At the tip of a robot arm a shaft runs through two nuts, one above the other. The lower is fixed in the arm; this part carries the upper one, in line with it.

Datum: the shaft's axis and the tops of the arm's posts; +x points to the elbow.
- Posts with M5 threads at (−42, 0) and (22, ±42).
- 5 mm dowels stand up at (33, ±42).
- The nut's outer ring is 48 mm, with a 64 mm flange that seats 12 mm above the posts. Six M4 screws on a 56 mm circle, first at 30°.
- The lift drive pushes and pulls with up to 450 N. The nut must come back to the same line after service.
- A cover's inner wall stands 49.4 mm from the axis on the −x side.
- 1,500 a year, clean indoor air.

If the two nuts are out of line the shaft binds, so the bore and the two dowel holes matter and the outline doesn't, except at the front ear. I laser cut the outline from 6061 plate, then bore, ream and tap in one set-up. Dowel holes of 5.01 mm bring the plate back to its place after service.

The thickness is 12 mm, the height the flange asks for. At 450 N the single front post carries 155 N, which bends the section across the bore with 6.5 N m. Two of the flange's threads lie in that section and leave 12 mm of width: 23 MPa, far below what 6061-T6 stands.

Round the bore the plate has a 34 mm radius, slightly more than the flange. Ears of 7 mm radius reach the posts. Left round, the front one would end 49 mm out, 0.4 mm short of the cover. That is too little: the laser-cut edge and the cover's moulded wall can each be 0.3 mm out, and then they would touch. So the front ear is cut off flat at 47.5 mm from the axis, which leaves 1.9 mm to the cover at the middle of the cut, 1.7 mm at its corners, and 2.75 mm of metal beyond the screw's hole. Fillets of 6 mm join ears and ring.

CAD program (FreeCAD, mm):

```python
"""Nut plate."""

import math
import FreeCAD as App
import Part
from FreeCAD import Vector


def circle(pcd, count, start=0, x=0):
    """Places on a bolt circle."""
    turns = [math.radians(start + 360 * k / count) for k in range(count)]
    return [(x + pcd / 2 * math.cos(a), pcd / 2 * math.sin(a)) for a in turns]


def pairs(*places):
    """Each place and its mirror image in y."""
    return [(x, side * y) for x, y in places for side in (-1, 1)]


ARM_2 = 250
CLEAR = {3: 3.4, 4: 4.5, 5: 5.5, 6: 6.6, 8: 9, 10: 11}
CLOSE = 0.01  # play of the dowels in the plate's holes
LEAD_IN = 0.5
DOWEL = 5
NUT_POSTS, NUT_DOWELS = [(-292, 0), *pairs((-228, 42))], pairs((-217, 42))
NUT_RING = 48
NUT_SCREWS = circle(56, 6, 30)
NUT_PLATE_T, NUT_PLATE_R, NUT_PLATE_EAR = 12, 34, 7
NUT_EAR_END = 47.5  # from the axis to the flat end of the front ear, which keeps it clear of the cover


def moved(places, x):
    return [(x + u, v) for u, v in places]


DOWEL_REACH = NUT_DOWELS[-1][0] - NUT_POSTS[-1][0]  # the side posts are drawn out this far toward the elbow, for their dowels


def bore(d, low, top):
    """A bored seat with its lead-in at the top."""
    r = d / 2
    seat = Part.makeCylinder(r, top - low - LEAD_IN, Vector(0, 0, low))
    mouth = Part.makeCone(r, r + LEAD_IN, LEAD_IN, Vector(0, 0, top - LEAD_IN))
    return seat.fuse(mouth)


NUT_EARS, EAR_DOWELS = moved(NUT_POSTS, ARM_2), moved(NUT_DOWELS, ARM_2)


def nut_plate_blank():
    (nose, _), (x, y) = NUT_EARS[0], NUT_EARS[-1]
    ear = NUT_PLATE_EAR
    disc = Part.makeCylinder(NUT_PLATE_R, NUT_PLATE_T)
    front = Part.makeBox(-nose, 2 * ear, NUT_PLATE_T, Vector(nose, -ear, 0))
    front_end = Part.makeCylinder(ear, NUT_PLATE_T, Vector(nose, 0, 0))
    bar = Part.makeBox(DOWEL_REACH + 2 * ear, 2 * (y + ear), NUT_PLATE_T, Vector(x - ear, -y - ear, 0))
    upright = [e for e in bar.Edges if e.BoundBox.ZLength > NUT_PLATE_T / 2]
    bar = bar.makeFillet(ear, upright)
    blank = disc.multiFuse([front, front_end, bar]).removeSplitter()
    corners = [
        e for e in blank.Edges
        if e.BoundBox.ZLength > NUT_PLATE_T / 2
        and abs(math.hypot(e.CenterOfMass.x, e.CenterOfMass.y) - NUT_PLATE_R) < 0.01
    ]
    blank = blank.makeFillet(6, corners)
    return blank.cut(Part.makeBox(ear, 2 * ear, NUT_PLATE_T, Vector(-NUT_EAR_END - ear, -ear, 0)))


plate = nut_plate_blank()
plate = plate.cut(bore(NUT_RING, 0, NUT_PLATE_T))
for places, d in ((NUT_EARS, CLEAR[5]), (EAR_DOWELS, DOWEL + CLOSE), (NUT_SCREWS, 4)):
    for x, y in places:
        plate = plate.cut(Part.makeCylinder(d / 2, NUT_PLATE_T, Vector(x, y, 0)))

result = plate.removeSplitter()
Part.show(result)
```
